- Enters a microscope's tube, centres a camera adapter there and frames the image. Heights are from the tube's rim.
- Tube: 30 mm bore, clear for 30 mm down; its rim carries 8.3 N.
- Image: 20 mm across or more, 9 mm below the rim after a dust glass has lifted it.
- Dust glass: 25 × 3 mm, held by an O-ring of 24.5 mm bore and 1.5 mm cord; at least 5 mm below the image.
- Above: a lens cell, 33.94 mm outside, with its end face at +5 mm and an internal thread M31 × 0.5 free for 5.6 mm. The beam widens to 28 mm there.
- A sleeve of 34 mm bore surrounds the cell from +0.5 mm up. Its cone-point M3 screw at +3 mm must pull this part downwards.
- A clamping screw with a 2 mm tip at −7.5 mm presses the tube's wall inwards with 250 N. Without a tube it can hit this part, which must still fit afterwards.

The tube sets the fit: 29.96 mm diameter, turned in one pass with the collar that rests on the rim. Brass C360 slides well in a steel or brass tube; it is blackened against reflections.

I work down from the image. A 23 mm stop with a 0.5 mm land stands 9 mm below the rim. The glass seats 5 mm lower in a 25.1 mm bore. Its O-ring groove, 27.4 × 2 mm, squeezes the cord 20%. Below the glass, 7.5 mm of mouth carries five shallow grooves that trap grazing light, which makes the fit 24.5 mm long. Above the stop a cone opens to 28 mm.

The collar is 5 mm high and solid enough for a vee 0.8 mm deep. The vee's centre is 0.2 mm above the cone-point screw, so the cone bears on the lower flank and pulls down. An undercut to 29.5 mm, 2.8 mm wide, keeps clamp marks off the fit.

The part in FreeCAD (millimetres):

```python
"""Spigot. Heights run up from its lower end; the tube's rim is at z = 24.5."""

import FreeCAD as App
import Part
from FreeCAD import Vector

EDGE = 0.3  # broken edges
LEAD = 0.5  # lead-in chamfers
FINE = 31
THUMB_Z = 17
SET_Z = 27.5
SPIGOT_D, SPIGOT_BORE = 29.96, 25.1
SPIGOT_FIT, SPIGOT_H, COLLAR_H = 24.5, 34.5, 5
SPIGOT_RELIEF_D, RELIEF_W = 30.2, 1.5
BAND_D, BAND_W = 29.5, 2.8  # an undercut keeps the thumbscrew's tip off the fit
THROAT_D, STOP_D, STOP_LAND = 23.5, 23, 0.5
IMAGE_DEPTH, GLASS_SHIFT = 10, 1  # the image lies below the tube's rim and the dust glass lifts it
STOP_Z = SPIGOT_FIT - IMAGE_DEPTH + GLASS_SHIFT
BAFFLES, BAFFLE_Z, BAFFLE_PITCH, BAFFLE_W, BAFFLE_D = 5, 1, 0.8, 0.5, 25.5
SET_TIP = 0.6
SET_BITE = 0.6
VEE_DEPTH = 0.8
VEE_Z, VEE_W = SET_Z + VEE_DEPTH - SET_BITE, SET_TIP + 2 * VEE_DEPTH
GLASS_T, DEFOCUS = 3, 5
GLASS_Z = STOP_Z - DEFOCUS - GLASS_T
GLAND_D, GLAND_W = 27.4, 2  # 20% squeeze between rim and floor, 74% full
GLAND_Z = GLASS_Z + (GLASS_T - GLAND_W) / 2
CELL_Z = SPIGOT_FIT + COLLAR_H
CELL_D = 33.94
APERTURE = 28


def groove(d, floor_d, z, width):
    """The (diameter, height) corners of a square groove, upwards."""
    return [(d, z), (floor_d, z), (floor_d, z + width), (d, z + width)]


# (diameter, height) up the outside
outside = [
    (SPIGOT_D - 2 * LEAD, 0),
    (SPIGOT_D, LEAD),
    *groove(SPIGOT_D, BAND_D, THUMB_Z - BAND_W / 2, BAND_W),
    (SPIGOT_D, SPIGOT_FIT),
    (CELL_D - 2 * EDGE, SPIGOT_FIT),
    (CELL_D, SPIGOT_FIT + EDGE),
    (CELL_D, VEE_Z - VEE_W / 2),
    (CELL_D - 2 * VEE_DEPTH, VEE_Z - SET_TIP / 2),
    (CELL_D - 2 * VEE_DEPTH, VEE_Z + SET_TIP / 2),
    (CELL_D, VEE_Z + VEE_W / 2),
    (CELL_D, CELL_Z),
    (SPIGOT_RELIEF_D, CELL_Z),
    (SPIGOT_RELIEF_D, CELL_Z + RELIEF_W),
    (FINE, CELL_Z + RELIEF_W),
    (FINE, SPIGOT_H - LEAD),
    (FINE - 2 * LEAD, SPIGOT_H),
]

# (diameter, height) up the bore
inside = [(SPIGOT_BORE + 2 * EDGE, 0), (SPIGOT_BORE, EDGE)]
for k in range(BAFFLES):
    inside += groove(SPIGOT_BORE, BAFFLE_D, BAFFLE_Z + k * BAFFLE_PITCH, BAFFLE_W)
inside += groove(SPIGOT_BORE, GLAND_D, GLAND_Z, GLAND_W)
inside += [
    (SPIGOT_BORE, GLASS_Z + GLASS_T),
    (THROAT_D, GLASS_Z + GLASS_T),
    (THROAT_D, STOP_Z),
    (STOP_D, STOP_Z),
    (STOP_D, STOP_Z + STOP_LAND),
    (APERTURE, SPIGOT_H),
]

points = [Vector(d / 2, 0, z) for d, z in inside + outside[::-1]]
profile = Part.Face(Part.makePolygon(points + points[:1]))
spigot = profile.revolve(Vector(0, 0, 0), Vector(0, 0, 1), 360)

result = spigot
Part.show(result)
```
